- Anchors the loose chain that holds a sweeper's raised brush head during transport.
- Mounts on the upright front face of a 15 mm steel chassis plate, whose top edge is at height 930. Datum: that face and the road.
- The space available on the face runs from 800 to 930 high and is 95 mm wide.
- Chain: 7 mm wire, links up to 24 mm wide. It must go in and out by hand at any link.
- Pull: about 12 kN if the lift cylinder loses pressure, forward and up to 10 degrees downward.
- Weather, mud and gloved hands.
- Quantity: 150 a year.

A hook would let a slack chain jump off, so I use a keyhole. A 26 mm hole passes a link, and a 10 mm slot then holds the link by its neighbour. The slot runs forward from the hole, so the pull keeps the chain at its closed end.

The piece is 10 mm S355, 85 mm wide, laser-cut and folded once with a 15 mm inside radius. The 70 mm upright leaf is welded to the chassis, and the level leaf stands out 105 mm. The hole's edge stays 24 mm clear of the bend.

In front of the slot 15 mm of metal remains. Two shear planes of 15 × 10 mm carry 12 kN at 40 MPa. A level pull also tries to close the bend: 12 kN × 20 mm on 1,417 mm³ is about 170 MPa, half the yield stress. A downward pull tries to open it, so the two don't add up: at 10 degrees the most is 2.1 kN × 65 mm, just under 100 MPa, where the bend meets the level leaf.

The part in CadQuery (millimetres):

```python
"""Keyhole plate. Takes a chain, which is carried loose, to secure the raised brush.

x = 0 is the chassis face, with -x forward; z = 0 is the underside of the level leaf, 860 above the road.
"""

import cadquery as cq

BEND = 1.5  # inside radius of the folds, in thicknesses

t = 10
r = BEND * t

# The section of a folded sheet
part = (
    cq.Workplane("XZ")
    .moveTo(-105, 0)
    .lineTo(-(r + t), 0)
    .tangentArcPoint((0, r + t), relative=False)
    .lineTo(0, 70)
    .lineTo(-t, 70)
    .lineTo(-t, r + t)
    .tangentArcPoint((-(r + t), t), relative=False)
    .lineTo(-105, t)
    .close()
    .extrude(85 / 2, both=True)
)

slot = cq.Workplane("XY").moveTo(-77.5, 0).rect(25, 10).extrude(t)
hole = cq.Workplane("XY").moveTo(-62, 0).circle(26 / 2).extrude(t)

result = part.cut(slot).cut(hole)
```
